Four different commands open a circuit breaker, and all do it by turning one latch shaft. This part sits on that shaft and collects them. Datum: the shaft's axis; y from the centre plane, left positive.
- Shaft: 7.94 mm, to be turned 25° without slip.
- Two release rods push down from above, 14 in front of the axis, at y -17 and 17.
- A striker comes down 14 in front at y 42. It has a collar 12.5 across, and below that a tail 5 across that must pass freely.
- The open button's 4 mm stem pushes rearward, 14 below the axis, at y 16.
- A frame plate stands at y 28 to 32, with a window 10.5 x 14 in front of the shaft: from 7.25 to 17.75 in front of the axis, and from 10.5 below it to 3.5 above.
- Forces: 15 N from the button, up to 35 N from the striker; stroke 6 mm.
- 4,000 a year.

The commands come from two directions, so the part is a bell crank: one arm forward for rods and striker, one down for the button. Both are 4 thick and reach 16.5, just beyond the 14 mm lever.

The forward arm widens into a blade from y -20 to 35, which lies under both rods and passes through the window in the frame plate. From its end a 3.6 mm stub runs on to y 39. That is under the collar's rim, which begins at 35.75, yet 0.5 clear of the striker's tail. With 35 N at its tip the stub's root sees 35 x 4 / 4.58 = 30.6 MPa, which suits glass-filled polyamide.

The hub is 13 wide and 13 across. A friction fit could slip, so a 2 mm pin goes through hub and shaft at 45°, on a line that misses both arms.

Such a long, light shape is moulded in one shot, parted at the middle of the hub; only the pin's hole is drilled.

CAD program (build123d, mm):

```python
"""Trip bar. Its blade lies under the two release rods, and its stub under the striker's collar.

The shaft's axis is the z axis, which points to the right; x points rearward and y up. The cross pin is at z = 0, which is 15.5 left of the centre plane."""

from math import cos, radians, sin
from build123d import *

def polar(radius, angle, about=(0, 0)):
    return (about[0] + radius * cos(radians(angle)), about[1] + radius * sin(radians(angle)))


draft_angle = 0.5  # on all mouldings
pin_d = 8
paddle_pin_d = 2
paddle_pin_angle = 45
paddle_arm = 14
paddle_half = 2
paddle_hub = 6.5
paddle_reach = paddle_arm + 2.5
paddle_corner = 0.8
trip_hub_y, trip_blade_y, trip_blade_root = (9, 22), (-20, 35), 9.5
trip_stub = (3.6, 4)  # diameter and length: it lies under the rim of the striker's collar
trip_pin_y = sum(trip_hub_y) / 2


def panel(u0, u1, v0, v1, radius=0):
    return panes(abs(u1 - u0), abs(v1 - v0), ((u0 + u1) / 2, (v0 + v1) / 2), radius=radius)


def panes(width, length, *centres, radius=0):
    with BuildSketch() as shape:
        with Locations(*(centres or [(0, 0)])):
            if radius:
                RectangleRounded(width, length, radius)
            else:
                Rectangle(width, length)
    return shape.sketch


def both(y):
    return (-y, y)


def discs(d, *centres):
    with BuildSketch() as shape:
        with Locations(*(centres or [(0, 0)])):
            Circle(d / 2)
    return shape.sketch


def prism(sketch, plane, start, end):
    """The sketch on that plane, extruded from start to end along its normal: a solid for each of its faces."""
    return [Solid.extrude(face, plane.z_dir * (end - start)) for face in (plane.offset(start) * sketch).faces()]


def drafted(sketch, plane, start, end, angle=draft_angle):
    """The same, narrowing toward its end by the draft."""
    neutral = Plane(plane.offset(start).origin, z_dir=plane.z_dir * (end - start))
    return [solid.draft(solid.faces().filter_by(plane, reverse=True), neutral, angle) for solid in prism(sketch, plane, start, end)]


def parted(sketch, plane, reach, back=None):
    """Drafted both ways from a parting on that plane."""
    return drafted(sketch, plane, 0, reach)[0] + drafted(sketch, plane, 0, back or -reach)[0]


PLAN = Plane.XY
CUT = Mode.SUBTRACT


def bell_crank():
    """A button pushes its lower arm, a release its front arm."""
    with BuildSketch() as shape:
        Circle(paddle_hub)
        add(panel(-paddle_reach, 0, *both(paddle_half), paddle_corner))
        add(panel(*both(paddle_half), -paddle_reach, 0, paddle_corner))
        Circle(pin_d / 2, mode=CUT)
    return shape.sketch


drilled = True

ends = [trip_pin_y - y for y in trip_blade_y]
with BuildPart() as bar:
    add(parted(bell_crank(), PLAN, trip_pin_y - trip_hub_y[0]))
    add(parted(panel(-paddle_reach, -trip_blade_root, *both(paddle_half), paddle_corner), PLAN, *ends))
    add(drafted(discs(trip_stub[0], (-paddle_arm, 0)), PLAN, ends[1], ends[1] - trip_stub[1]))
    if drilled:
        with Locations(Plane((0, 0, 0), z_dir=(*polar(1, paddle_pin_angle), 0))):
            Hole(paddle_pin_d / 2)

result = bar.part
```
